- Forked head of a robot wrist: swings ±130° round a fixed nose and carries the tool's gear.
- Datum: where bend axis and tool axis cross. "Ahead" is toward the tool; L and R lie along the bend axis.
- Nose: radius 57, L50 to R62; behind it a neck, radius 44 at 89.
- R: drive hub, spigot 64, rim seat at R82; six M5 and two 5 mm pins on a 78 circle.
- L: bearing 65 outside, L58 to L65.
- Cross-shaft sleeve 80 ahead, entered from L: 32 to L54, 35 to L62, then flange 49; four M3 on 43. Its bevels are 31 across.
- Front: spacer face 114 ahead, gear pilot 56, six M4 on 69.
- At L68: belt cover and idler, M4.
- Also a zeroing gauge, an oil plug and two rubber stops.
- Peak 156 Nm about the bend axis; oil inside, water outside.
- 1,500 yearly.

Two cheeks, a bridge and a gear room in one piece call for a casting. I use A356, sand cast round two cores: one for the gear room and its cross bore, one through both cheeks.

The slot runs from L52 to R64 and its bottom lies 59 ahead, so the nose has at least 2 mm all round. Above and below, the slot flares to let the neck in at ±130°. The cheeks are 16 thick on the left and 18 on the right at their machined seats.

The right cheek takes the torque: 156/0.039 = 4 kN over six M5, 0.67 kN each. The left one holds the bearing, in a seat bored from outside.

The gear room is a bore of 35 from the front, which clears the bevel on the tool axis by 2. The sleeve's bore of 32 leaves 5 mm to the slot, a thin wall between oil and air. The left and front faces are milled flat for the cover and the spacer.

CAD program (build123d, mm):

```python
"""Swivel fork. The origin is the brief's datum; ahead is -X, L is -Y, R is +Y."""

import functools
import math
from bisect import bisect
from dataclasses import dataclass
from itertools import accumulate
from build123d import *

def polar(radius, angle):
    return radius * math.cos(math.radians(angle)), radius * math.sin(math.radians(angle))


def circle_of(count, pitch_circle, first=0.0):
    return [polar(pitch_circle / 2, first + k * 360 / count) for k in range(count)]


def corners_of(x, y):
    return [(x, y), (-x, y), (-x, -y), (x, -y)]


def facing(origin, way):
    """A place whose z axis points along way."""
    return Location(Plane(origin, z_dir=way))


def up(z):
    return Pos(0, 0, z)


def steps(start, *runs):
    """The (radius, z) line of a stepped round from z = start; each run is (diameter, z where it ends)."""
    starts = [start, *(z for _, z in runs)]
    return [point for z0, (d, z1) in zip(starts, runs) for point in ((d / 2, z0), (d / 2, z1))]


REAR, FRONT = Location(Plane.YZ), Location(Plane((0, 0, 0), (0, 1, 0), (-1, 0, 0)))
NEAR, FAR = Location(Plane.XZ), Location(Plane((0, 0, 0), (1, 0, 0), (0, 1, 0)))
COARSE = {3: 0.5, 4: 0.7, 5: 0.8, 6: 1, 8: 1.25, 10: 1.5, 12: 1.75, 16: 2}
CLEARANCE = {3: 3.4, 4: 4.5, 5: 5.5, 6: 6.6, 8: 9, 10: 11, 12: 13.5}
CAP_HEAD = {3: (5.5, 2.5), 4: (7, 3), 5: (8.5, 4), 6: (10, 5), 8: (13, 6), 10: (16, 8), 12: (18, 10)}  # ISO 4762: head, key
DRILL_POINT = math.tan(math.radians(20))  # rise of a 140 degree point


@dataclass(frozen=True)
class Holes:
    """Like holes in the face that at stands on, going in along its -z; pitch makes them tapped."""
    at: Location
    spots: list
    d: float
    depth: float
    pitch: float = 0
    through: bool = False
    sink: tuple = ()  # counterbore: diameter, depth
    lift: float = 0.1  # how far a sloping face may stand above the mouth
    cone: float = 0  # fall of a drilled counterbore's floor

    @property
    def places(self):
        return [self.at * Pos(*spot) for spot in self.spots]

    @property
    def drill(self):
        return round(self.d - self.pitch + 0.001, 1)

    @property
    def drilled_depth(self):
        return self.depth + 3 * self.pitch * (not self.through)

    @property
    def outline(self):
        wide, deep = self.sink or (self.d, 0)
        line = [(wide / 2, self.lift), (wide / 2, -deep), (self.d / 2, -deep - self.cone * (wide - self.d) / 2), (self.d / 2, -self.depth)]
        if self.through:
            return [(0, self.lift), *line, (0, -self.depth)]
        core = self.drill / 2
        return [(0, self.lift), *line, (core, -self.depth), (core, -self.drilled_depth), (0, -self.drilled_depth - core * DRILL_POINT)]

    @property
    def seats(self):
        """Where the heads of the screws bear."""
        return [place * up(-self.sink[1] if self.sink else 0) for place in self.places]


def tapped(at, spots, size, depth, pitch=None, **more):
    return Holes(at, spots, size, depth, pitch or COARSE[size], **more)


def cleared(at, spots, size, depth, sunk=0, **more):
    return Holes(at, spots, CLEARANCE[size], depth, through=True, sink=(CAP_HEAD[size][0] + 1, sunk) if sunk else (), **more)


@dataclass(frozen=True)
class Round:
    """A turned shape: outside and inside lines of (radius, z), both rising in z. Square outer corners are chamfered by edge."""
    outside: list
    inside: list = ()
    edge: float = 0.5
    grooves: tuple = ()  # outside: (diameter, from, to)
    bore_grooves: tuple = ()

    @property
    def outline(self):
        low, high = self.outside[0][1], self.outside[-1][1]
        inside = list(self.inside) or [(0, low), (0, high)]
        inside = [(0, low)] * (inside[0][1] > low) + inside
        loop, line = [*self.outside, *inside[::-1]], []
        for a, b, c in zip(loop[-1:] + loop, loop, loop[1:] + loop[:1]):
            before, after = math.dist(a, b), math.dist(b, c)
            turn = ((b[0] - a[0]) * (c[1] - b[1]) - (b[1] - a[1]) * (c[0] - b[0])) / before / after
            if turn > 0.95 and b[0] > 0 and min(before, after) > 2.1 * self.edge > 0:
                line += [tuple(v + (w - v) * self.edge / run for v, w in zip(b, far)) for far, run in ((a, before), (c, after))]
            else:
                line.append(b)
        return line


RANGE = {"A1": (-185, 185), "A2": (-155, 35), "A3": (-130, 154), "A4": (-350, 350), "A5": (-130, 130), "A6": (-350, 350)}
STOCK, DRAFT = 2.5, 1.5  # on machined faces of castings; degrees
LEAD_IN = 0.5  # chamfer at the mouth of a seat
TIGHT = 0.01  # comes off the seat of a pressed outer ring, and goes on that of an inner ring


def pinned(at, spots, d, length):
    """Half of each dowel stands in this face."""
    return Holes(at, spots, d, length / 2 + 0.5)


PLUG_THREAD, PLUG_PITCH = 12, 1.5  # oil plugs
OIL_WAY = 6
GAUGE_THREAD, GAUGE_REACH, GAUGE_ROOM = 8, 12, 14  # zeroing cartridges: from the seat to the face with the notch; across the counterbore
SPOT_FACE = (20, 1)


@dataclass(frozen=True)
class Buffer:
    """Polyurethane on a steel plate with a stud, or with a thread so deep; each is struck on its face."""
    kind: str
    d: float
    high: float
    thread: int
    stud: float
    female: bool = False


BUFFERS = {"Main buffer": Buffer("cellular, 650 J at 70 % and 26 kN", 70, 80, 12, 16, female=True),
           "Shoulder buffer": Buffer("solid, steel-faced, 550 J at 50 % and 38 kN", 60, 60, 10, 18),
           "Elbow buffer": Buffer("solid, steel-faced, 163 J at 50 % and 17 kN", 40, 40, 8, 13), "Wrist buffer": Buffer("solid", 15, 6, 4, 6)}
MAIN_BUFFER, SHOULDER_BUFFER, ELBOW_BUFFER, WRIST_BUFFER = BUFFERS.values()


def plug_hole(at, depth, through=True, lift=1, **more):
    return tapped(at, [(0, 0)], PLUG_THREAD, depth, PLUG_PITCH, through=through, lift=lift, **more)


def oil_holes(mouth, long, through=True, **more):
    """A plug's hole, and the passage that goes on from it."""
    return plug_hole(mouth, 14, through=False, **more), Holes(mouth, [(0, 0)], OIL_WAY, long, through=through)


def gauge_hole(seat, sunk, long):
    return tapped(seat * up(sunk), [(0, 0)], GAUGE_THREAD, sunk + long, through=True, sink=(GAUGE_ROOM, sunk), lift=2)


def buffer_hole(at, buffer, sunk=0):
    return tapped(at * up(sunk), [(0, 0)], buffer.thread, sunk + buffer.stud + 2, sink=(buffer.d + 1, sunk) if sunk else (), lift=0.1 + sunk / 2)


BEARINGS = {"6000": (10, 26, 8), "6200": (10, 30, 9), "6800": (10, 19, 5), "6804": (20, 32, 7), "6805": (25, 37, 7), "6806": (30, 42, 7), "6810": (50, 65, 7)}
DOWELS = {5: 12, 6: 16}  # diameter and length of the diamond pins that clock the wrist's joints about their pilots
NOSE_FAR = 62
A5_GAUGE_OUT = 53.5
HEAD_GEARS = 80  # from the bend axis to the flange's bevel pair
SLEEVE_D, SLEEVE_ENDS = 32, (24, 66)
HEAD_RECESS, HEAD_COLLAR = (50, 62), (36, 53)  # in the fork, for the sleeve's flange and the collar round its outer bearing: diameter, floor
HEAD_SLEEVE_HOLES = cleared(up(SLEEVE_ENDS[1]), circle_of(4, 43, 45), 3, 4)
HEAD_SHAFT = Pos(-HEAD_GEARS, 0, 0) * NEAR
HEAD_SLEEVE_TAPS = tapped(HEAD_SHAFT * up(HEAD_RECESS[1]), HEAD_SLEEVE_HOLES.spots, 3, 8)
HEAD_BELT = 73.5
IDLER, IDLER_THROW = (-37, -20.4), 1.8  # a bearing on the belt's back; its eccentric post takes up 1.2 of belt either way
FORK_FACE, CHEEK_FACE, FORK_GAP, FORK_OUT = -114, 68, (-52, 64), 90
FORK_ROWS = [(FORK_FACE - STOCK, -49, 49, -48, 48, 2, 2, 0), (-108, -70, 60, -49, 49, 2.8, 2.5, 0), (-88, -82, 80, -50, 50, 5, 3.5, 0),
             (-50, -84, 90, -56, 56, 9, 6, 0),
             (0, -84, 92, -61, 61, 10, 9, 0), (25, -84, 92, -56, 56, 10, 9, 0), (45, -84, 91, -41, 41, 10, 9, 0), (57, -84, 89, -22, 22, 10, 9, 0),
             (61, -84, 87, -6, 6, 10, 9, 0)]
FORK_BRIDGE = [(-60, 17.5, 10), (-86, 32.5, 40), (-119, 50), (-119, 80), (80, 80)]  # half of the slot, which clears the neck at both ends of A5
FORK_SLOT = [(-59, 0), *FORK_BRIDGE, *((x, -z, *radius) for x, z, *radius in FORK_BRIDGE[::-1])]
A5_OVERRUN, NECK_STRUCK = 0.5, ((89, 44), (12, 30))  # the place on the neck's cone that meets a buffer, and the way into it there
A5_BUFFER_TAPS = [buffer_hole(Rot(0, side * (RANGE["A5"][1] + A5_OVERRUN), 0) * facing((x, 0, -side * r), (u, 0, side * v)) * up(-WRIST_BUFFER.high),
                              WRIST_BUFFER, 3.5) for (x, r), (u, v) in [NECK_STRUCK] for side in (1, -1)]
FORK_SEAT, FORK_SEAT_FLOOR, FORK_LIP = BEARINGS["6810"][1] - 2 * TIGHT, 57.5, 58  # the bearing's seat, and the bore behind it
HEAD_ROOM, HEAD_ROOM_FLOOR, FLANGE_PILOT = 35, -68, 56
RIM_PIN_SPOTS = circle_of(2, 78)
FORK_PINS = pinned(FAR * up(82), RIM_PIN_SPOTS, 5, DOWELS[5])
FORK_RIM_HOLES = cleared(up(FORK_OUT), circle_of(6, 78, 30), 5, 8, sunk=4)
FORK_RIM_TAPS = tapped(FAR * up(82), FORK_RIM_HOLES.spots, 5, 10)
A5_GAUGE = gauge_hole(Pos(-A5_GAUGE_OUT, NOSE_FAR + GAUGE_REACH, 0) * FAR, 16, 10.5)
HEAD_OIL = oil_holes(Pos(-86, 77, 0) * FAR, 62, sink=SPOT_FACE, lift=9)  # fills and drains, as the wrist is rolled
IDLER_POST = Round(steps(CHEEK_FACE, (16.2, HEAD_BELT), (10 + TIGHT, HEAD_BELT + BEARINGS["6200"][2] + 0.2)), edge=0.3)
IDLER_HOLE = cleared(up(IDLER_POST.outside[-1][1]), [(IDLER_THROW, 0)], 4, IDLER_POST.outside[-1][1] - CHEEK_FACE)
IDLER_TAP = tapped(NEAR * Pos(*IDLER, CHEEK_FACE), IDLER_HOLE.spots, 4, 11)
COVER_SPOTS = [(-44, 43), (-44, -43), (37, 36), (37, -36)]
COVER_TAPS = tapped(NEAR * up(CHEEK_FACE), COVER_SPOTS, 4, 10)
FLANGE_CASE_HOLES = cleared(up(140), circle_of(6, 69), 4, 16, sunk=4.5)
FLANGE_CASE_TAPS = tapped(FRONT * up(-FORK_FACE), FLANGE_CASE_HOLES.spots, 4, 11)


def flat(points, at=Location()):
    """A face through points, looking along at's z; a third number rounds that corner."""
    points = [p for p, q in zip(points, points[1:] + points[:1]) if math.dist(p[:2], q[:2]) > 1e-6]
    if sum(p[0] * q[1] - p[1] * q[0] for p, q in zip(points, points[1:] + points[:1])) < 0:
        points = points[::-1]
    face = Face(Wire.make_polygon([p[:2] for p in points]))
    for x, y, radius in (p for p in points if len(p) == 3):
        face = face.fillet_2d(radius, [face.vertices().sort_by_distance((x, y, 0))[0]])
    return at * face


def oblong(wide, high, radius=0, at=Location()):
    return flat([(*p, radius) if radius else p for p in corners_of(wide / 2, high / 2)], at)


def spun(line, at=Location()):
    """The (radius, z) sketch and the axis of a revolve."""
    return flat(list(line), at * Location(Plane.XZ)), Axis.Z.located(at)


def seat(d, top, floor, at, over=STOCK + 3):
    """Sketch and axis of a bored seat with its lead-in."""
    r = d / 2
    return spun([(0, top + over), (r + LEAD_IN, top + over), (r + LEAD_IN, top), (r, top - LEAD_IN), (r, floor), (0, floor)], at)


def bore(d, top, floor, at):
    return spun([(0, floor), *steps(floor, (d, top)), (0, top)], at)


def section(x, u0, u1, v0, v1, n0, n1, widest):
    """The outline across x: u0 to u1 on the parting, v0 to v1 along the pull, with draft. n: 2 an ellipse, 7 nearly square."""
    slope, edges = math.tan(math.radians(DRAFT)), []
    for high in (v1, v0):
        fine = []
        for k in range(401):
            c, s = polar(1, k * 0.45)
            wide, n = (u1 - widest, n1) if c > 0 else (u0 - widest, n0)
            rise = abs(s) ** (2 / n) if 0 < k < 400 else 0
            fine.append(Vector(x, widest + (wide - math.copysign(slope * high * rise, wide)) * abs(c) ** (2 / n), high * rise))
        run = [0, *accumulate((b - a).length for a, b in zip(fine, fine[1:]))]
        spots = [(bisect(run, s := run[-1] * k / 20) - 1, s) for k in range(1, 20)]
        points = [fine[0], *(fine[i] + (fine[i + 1] - fine[i]) * ((s - run[i]) / (run[i + 1] - run[i])) for i, s in spots), fine[-1]]
        ways = [Vector(0, -slope * abs(high), way * high).normalized() * (run[-1] / 20) for way in (1, -1)]
        edges.append(Edge.make_spline(points, ways, parameters=list(range(21)), scale=False))
    return Face(Wire(edges))


def sections(rows, at, count, wall=0):
    """Sections at even steps on curves that pass through the rows and never overshoot them; wall gives the room inside."""
    rows = [(x, u0 + wall, u1 - wall, v0 + wall, v1 - wall, *rest) for x, u0, u1, v0, v1, *rest in rows]
    runs = [math.hypot(b[0] - a[0], max(abs(v - u) for u, v in zip(a[1:5], b[1:5]))) for a, b in zip(rows, rows[1:])]
    rates = [[(v - u) / h for u, v in zip(a, b)] for a, b, h in zip(rows, rows[1:], runs)]
    slopes = [rates[0], *([2 * p * q / (p + q) if p * q > 0 else 0 for p, q in zip(a, b)] for a, b in zip(rates, rates[1:])), rates[-1]]
    faces = []
    for i in range(count):
        s, k = i * sum(runs) / (count - 1), 0
        while k < len(runs) - 1 and s > runs[k]:
            s, k = s - runs[k], k + 1
        t, h = s / runs[k], runs[k]
        row = [(1 + 2 * t) * (1 - t) ** 2 * a + t * (1 - t) ** 2 * h * p + t * t * (3 - 2 * t) * b + t * t * (t - 1) * h * q
               for a, b, p, q in zip(rows[k], rows[k + 1], slopes[k], slopes[k + 1])]
        faces.append(at * section(*row))
    return faces


def drill(*sets):
    for holes in sets:
        with Locations(*holes.places):
            add(Solid.revolve(spun(holes.outline)[0], 360, Axis.Z), mode=Mode.SUBTRACT)


def turn(shape, at=Location()):
    revolve(*spun(shape.outline, at))
    for d, z0, z1 in shape.grooves:
        revolve(*spun([*steps(z0, (d, z1)), (d, z1), (d, z0)], at), mode=Mode.SUBTRACT)
    for d, z0, z1 in shape.bore_grooves:
        revolve(*bore(d, z1, z0, at), mode=Mode.SUBTRACT)


@functools.cache
def fork_casting():
    (near, far), lean = FORK_GAP, 80 * math.tan(math.radians(1))
    gap = [(near, 0), (near - lean, 80), (far + lean, 80), (far, 0), (far + lean, -80), (near - lean, -80)]
    side = [(-CHEEK_FACE - STOCK - 1, 0), (-CHEEK_FACE - STOCK - 1 + lean, 80), (-100, 80), (-100, -80), (-CHEEK_FACE - STOCK - 1 + lean, -80)]
    with BuildPart() as slot:
        extrude(flat(gap, REAR), 120, both=True)
        extrude(flat(FORK_SLOT, NEAR), 100, both=True, mode=Mode.INTERSECT)
    with BuildPart() as part:
        loft(sections(FORK_ROWS, Location(), 20))
        add(slot.part, mode=Mode.SUBTRACT)
        extrude(flat(side, REAR), 130, both=True, mode=Mode.SUBTRACT)
        extrude(flat([(FORK_FACE - STOCK, 0), (FORK_FACE - 1, 60), (-130, 60), (-130, -60), (FORK_FACE - 1, -60)], NEAR), 100, both=True, mode=Mode.SUBTRACT)
    return part.part


def fork_cores():
    """One core for the gear room and the head's cross bore, one through both cheeks."""
    with BuildPart() as room:
        revolve(*spun([(0, STOCK - HEAD_ROOM_FLOOR), (HEAD_ROOM / 2 - 2, STOCK - HEAD_ROOM_FLOOR, 4), (HEAD_ROOM / 2 - 2, 145), (0, 146)], FRONT))
        revolve(*spun([(0, 0), (SLEEVE_D / 2 - 3, 0), (SLEEVE_D / 2 - 3, 95), (0, 96)], HEAD_SHAFT))
    with BuildPart() as axis:
        revolve(*spun([(0, -96), (26, -95), (26, 115), (0, 116)], FAR * Rot(0, 0, 90)))
    return [room.part, axis.part]


with BuildPart() as part:
    add(fork_casting())
    add(fork_cores(), mode=Mode.SUBTRACT)
    extrude(oblong(300, 200, at=NEAR * up(CHEEK_FACE)), 10, mode=Mode.SUBTRACT)
    revolve(*seat(FORK_SEAT, CHEEK_FACE, FORK_SEAT_FLOOR, NEAR), mode=Mode.SUBTRACT)
    revolve(*bore(FORK_LIP, CHEEK_FACE, 45, NEAR), mode=Mode.SUBTRACT)
    for d, floor in (HEAD_RECESS, HEAD_COLLAR):
        revolve(*bore(d, CHEEK_FACE, floor, HEAD_SHAFT), mode=Mode.SUBTRACT)
    revolve(*seat(SLEEVE_D, HEAD_COLLAR[1], 0, HEAD_SHAFT, 0.5), mode=Mode.SUBTRACT)
    revolve(*bore(94, FORK_OUT + 5, 82, FAR), mode=Mode.SUBTRACT)
    revolve(*seat(64, 82, 60, FAR, 0.5), mode=Mode.SUBTRACT)
    extrude(oblong(200, 200, at=FRONT * up(-FORK_FACE)), 10, mode=Mode.SUBTRACT)
    revolve(*seat(FLANGE_PILOT, -FORK_FACE, 107, FRONT), mode=Mode.SUBTRACT)
    revolve(*bore(HEAD_ROOM, -FORK_FACE, -HEAD_ROOM_FLOOR, FRONT), mode=Mode.SUBTRACT)
    drill(HEAD_SLEEVE_TAPS, COVER_TAPS, IDLER_TAP, FORK_RIM_TAPS, FORK_PINS, FLANGE_CASE_TAPS, A5_GAUGE, *HEAD_OIL, *A5_BUFFER_TAPS)

result = part.part
```
